Double-acting piston for a flat pneumatic gripper in which every millimetre of height counts. The datum is the underside of the rim.
- Cylinder: 90 mm bore, 10 mm working stroke, 3 to 8 bar on either side; 5.1 kN up and 4.8 kN down at most.
- Above: a flat roof is the upper stop. A 34 mm bush hangs 7.5 mm down from it in the centre. Air enters through the roof 42 mm off the axis.
- Below: a ring of 82 mm inside diameter is the lower stop. Inside it there is 8.5 mm of depth.
- Stem: 22 mm, with an M8 thread in its end and a hole for a 2.5 mm clocking pin 8.5 mm off the axis.
- Bought rings: seal 84.5 x 3 mm, guide ring 90 x 87 x 2.5 mm, static O-ring 9 x 1.5 mm at the stem's end.
- 300 a year.

Height decides the shape. The rim is 10 mm thick, enough for the guide ring and seal side by side. A dish 37 mm wide and 8 mm deep swallows the hanging bush with 0.5 mm to spare. Below it, a 40 mm hub reaches 7.5 mm down into the free room, so the centre is still 7.5 mm thick under the stem, where the screw pulls.

The piston is turned from 7075-T6, with rim, grooves and pilot in one chucking. At 89.7 mm it stays 0.15 mm off the wall, and the guide ring does the running. The seal groove's 85 mm root squeezes the 3 mm cord to 2.5 mm.

A land, 50 mm across and 0.5 mm high, meets the roof. The rest of the face stays clear, so air from the roof port can spread at once.

A 22 mm pilot, 2.5 mm deep, centres the stem. A countersunk M8 from below clamps it over the O-ring.

CAD program (CadQuery, mm):

```python
"""Piston."""

import cadquery as cq

LEAD_IN, BREAK = 0.5, 0.3
CLEARANCE = {4: 4.3, 5: 5.5, 6: 6.6, 8: 8.4}
PIN_PRESS = 0.01
CLOCK_PIN_D = 2.5
CLOCK_PIN_DEPTH = 3.5
CORD_GROOVE_DEPTH = 1.15
BORE = 90
PISTON_D, PISTON_T, PISTON_LAND_D, PISTON_LAND_H = BORE - 0.3, 10, 50, 0.5
HUB_D, HUB_H, DISH_D, PILOT_DEPTH = 40, 7.5, 37, 2.5
WEAR_Z, WEAR_W, WEAR_ROOT = 1.2, 2.6, 87
SEAL_Z = 4.9
SEAL_W = 4
SEAL_ROOT = 85
STEM_D = 22
STEM_PIN_R, STEM_RING_D = 8.5, 12

PISTON_CSINK_D = 2.24 * 8  # for ISO 10642 M8

r, top = PISTON_D / 2, PISTON_T + PISTON_LAND_H
piston = (
    cq.Workplane("XZ")
    .polyline([
        (0, -HUB_H), (HUB_D / 2, -HUB_H), (HUB_D / 2 + HUB_H, 0),
        (r - LEAD_IN, 0), (r, LEAD_IN), (r, PISTON_T - LEAD_IN), (r - LEAD_IN, PISTON_T),
        (PISTON_LAND_D / 2 + PISTON_LAND_H, PISTON_T), (PISTON_LAND_D / 2, top),
        (DISH_D / 2 + LEAD_IN, top), (DISH_D / 2, top - LEAD_IN), (DISH_D / 2, PILOT_DEPTH),
        (STEM_D / 2 + LEAD_IN, PILOT_DEPTH), (STEM_D / 2, PILOT_DEPTH - LEAD_IN), (STEM_D / 2, 0),
        (STEM_RING_D / 2, 0), (STEM_RING_D / 2, -CORD_GROOVE_DEPTH), (0, -CORD_GROOVE_DEPTH),
    ])
    .close()
    .revolve(360, (0, 0, 0), (0, 1, 0))
)
for z, width, root in ((WEAR_Z, WEAR_W, WEAR_ROOT), (SEAL_Z, SEAL_W, SEAL_ROOT)):
    groove = cq.Workplane("XY", origin=(0, 0, z)).circle(BORE / 2).circle(root / 2).extrude(width)
    piston = piston.cut(groove)

piston = (
    piston.faces("<Z").workplane(origin=(0, 0, 0))
    .cskHole(CLEARANCE[8], PISTON_CSINK_D, 90)
)

pin_d = CLOCK_PIN_D - PIN_PRESS
piston = (
    piston.copyWorkplane(cq.Workplane("XY"))
    .pushPoints([(STEM_PIN_R, 0)])
    .cskHole(pin_d, pin_d + 2 * BREAK, 90, CLOCK_PIN_DEPTH)
)

result = piston
```
